A quadcopter's motor stands on a removable arm, the piece that crashes break most often. Measure x outward from the frame centre along the arm; z is up.

- Two plates clamp it above and below with one M3 screw at x = 26 mm. The upper plate reaches x = 31.2.
- Under the upper plate, a 6.3 mm steel flange at x = 14.1 and a wall at y = −7.1 (x = 11 to 22) can stop it turning. It must still slide out along x.
- Keep outside a 45° line through (12.2, 0) on the +y side; a strap passes there.
- Between the plates, a 3 mm piece and the 1.5 mm strap lie stacked.
- Motor at x = 95: 28 mm across, M3 threads on a 16 mm circle at −45°, 45°, 135° and 225°; 6 mm clip below.
- Thrust 16 N, torque 0.2 N m.
- Half are needed in mirror image. 2,000 a year; replacements must be cheap.

Cheap replacement points to a flat piece routed from sheet, and a flat piece turned over is its own mirror image. Phenolic laminate 5 mm thick also gives the stacked strap its room. The sheet's stronger direction runs along the shank.

The shank is 8 mm wide. Thrust gives 16 × 60 / 33.3 = 29 MPa, but at 125 MPa the arm breaks near 69 N at the motor. It is the part meant to go.

At the screw it widens to about 13.8 mm around a 3.1 mm hole. The root ends in a 3.75 mm tongue between flange and wall, with 0.1 mm at each face. Nothing hooks behind the flange, so the arm pulls straight out.

The pad has a 6.5 mm centre hole and three 3.2 mm motor holes; the fourth would fall on its edge. Its pointed tip reaches about 1.7 mm past the motor and meets an obstacle before the motor does.

The model, in CadQuery:

```python
"""Arm."""

import math
import cadquery as cq

M3_CLEAR, M3_CLOSE = 3.2, 3.1
NUT_D = 6.3
ARM_T = 5.0
WHEELBASE = 190.0
ARM_ANGLE = 45
DIAGONAL = math.cos(math.radians(ARM_ANGLE))
CLAMP_R = 26.0  # centre to arm screw
STACK_PITCH = 20.0  # 20 x 20 mm M3 board stack
BRACE_HALF_W = 8.6
SHANK_W, ROOT_HALF_W = 8.0, 7.0
ROOT_PLAY = 0.1  # at each face of the lock, so that any arm fits any pocket
NOTCH_X, NOTCH_R = STACK_PITCH / 2 / DIAGONAL, NUT_D / 2 + ROOT_PLAY
TONGUE_X, TONGUE_R, HORN_R = 11.5, 1.0, 0.5
ROOT_POINT = (BRACE_HALF_W + ROOT_PLAY) / DIAGONAL  # where the slanted flank would meet the arm's axis
ROOT_SHOULDER = 5.7
ROOT_SWELL = [(27, ROOT_HALF_W, 6), (33, SHANK_W / 2, 10)]
MOTOR_PCD, MOTOR_CLEAR_D = 16.0, 6.5  # 2207 motor seat, M3 on a 16 mm circle
MOTOR_HOLES, MOTOR_HOLE_START, MOTOR_HOLE_STEP = 3, -45, 90
PAD = [(-4.2, -4.2 - SHANK_W / 2 / DIAGONAL, 10), (18.7, 0.5, 1.6), (5.3, 4.5, 4), (3.2, 11.8, 3.9), (-3.2, 11.8, 3.9), (-5.3, 4.5, 4),
       (-11.8, 2.4, 3), (-12.4, -12.4 + SHANK_W / 2 / DIAGONAL, 12)]


def outline(corners):
    """A polygon with each corner rounded to its own radius."""
    points = [cq.Vector(x, y, 0) for x, y, _ in corners]
    sketch = cq.Sketch().face(cq.Wire.makePolygon(points, close=True))
    for x, y, radius in corners:
        if radius:
            sketch = sketch.reset().vertices(cq.selectors.NearestToPointSelector((x, y, 0))).fillet(radius)
    return sketch.reset()


pad = [(WHEELBASE / 2 + (a + b) * DIAGONAL, (b - a) * DIAGONAL, r) for a, b, r in PAD]
tongue = [(NOTCH_X, -NOTCH_R, 0), (TONGUE_X, -NOTCH_R, TONGUE_R), (TONGUE_X, -ROOT_HALF_W, TONGUE_R)]
flank = [(ROOT_POINT + ROOT_SHOULDER, ROOT_SHOULDER, 1), (NOTCH_X, NOTCH_X - ROOT_POINT, 0)]
blank = (
    outline([*tongue, *[(x, -y, r) for x, y, r in ROOT_SWELL], *pad, *reversed(ROOT_SWELL), *flank])
    .push([(NOTCH_X, 0)])
    .circle(NOTCH_R, mode="s")
    .reset()
    .vertices(cq.selectors.NearestToPointSelector((NOTCH_X, NOTCH_R, 0)))
    .fillet(HORN_R)
    .reset()
)
arm = (
    cq.Workplane("XY")
    .placeSketch(blank)
    .extrude(ARM_T)
    .faces(">Z")
    .workplane(origin=(CLAMP_R, 0, ARM_T))
    .hole(M3_CLOSE)
    .faces(">Z")
    .workplane(origin=(WHEELBASE / 2, 0, ARM_T))
    .hole(MOTOR_CLEAR_D)
    .polarArray(MOTOR_PCD / 2, MOTOR_HOLE_START, MOTOR_HOLE_STEP, MOTOR_HOLES, fill=False)
    .hole(M3_CLEAR)
)

result = arm
```
